Each side of a 40 kg crop drone stands on one long foot. The legs join it through two fittings, and two soft sleeves rest on the ground.

- Datum: the middle of the foot.
- Leg fittings: centred at ±75 mm, each 40 mm long, with a through bore of 20.2 mm and an M3 cross bolt. The bolt lies across the foot, 22° from level.
- Sleeves: 172 mm long, bore 19.5 mm, stretched on from the ends, outside the fittings.
- Ground contact must reach over at least 500 mm, so that the drone does not tip forward or back.
- A 3 g landing puts 590 N on the foot, shared by the two sleeves and acting at their middles.
- Mud, spray and daily rinsing.
- Needed: 400 a year.

The fittings end 95 mm from the middle. With 11 mm of room and a 172 mm sleeve, each end comes to 278 mm, so the foot is 556 mm long and meets the 500 mm of ground contact.

A sleeve's middle is then 192 mm out, 117 mm beyond the leg's bolt. In a hard landing 295 N x 117 mm = 34.5 N m bends the tube. Drawn 6061-T6 of 20 x 1 mm has a section modulus of 270 mm³, which gives about 130 MPa, under half its yield.

The two bolt holes, 3.4 mm through both walls, fall where this moment is greatest. They lie only 22° from level, near the line that neither stretches nor shortens, so they cost little strength.

The tube is sawn, cross-drilled in a jig and anodised. It needs no other machining, since fittings and sleeves go straight onto the drawn surface.

The part in CadQuery (millimetres):

```python
"""Skid, along x about its middle. z points along the leg bolts, which lie 22 degrees from level on the drone, so it is not up."""

import cadquery as cq

CLEAR = {3: 3.4, 4: 4.5, 5: 5.5, 6: 6.6}
PIPE_D = 20
PIPE_WALL = 1
SKID_L = 556
LEG_Y = 75
SIDES = (1, -1)

# A tube along x
tube = (
    cq.Workplane("YZ")
    .workplane(offset=-SKID_L / 2)
    .circle(PIPE_D / 2)
    .circle(PIPE_D / 2 - PIPE_WALL)
    .extrude(SKID_L)
)

# Leg bolt holes, through both walls
holes = (
    cq.Workplane("XY")
    .pushPoints([(s * LEG_Y, 0) for s in SIDES])
    .circle(CLEAR[3] / 2)
    .extrude(PIPE_D, both=True)
)

result = tube.cut(holes)
```
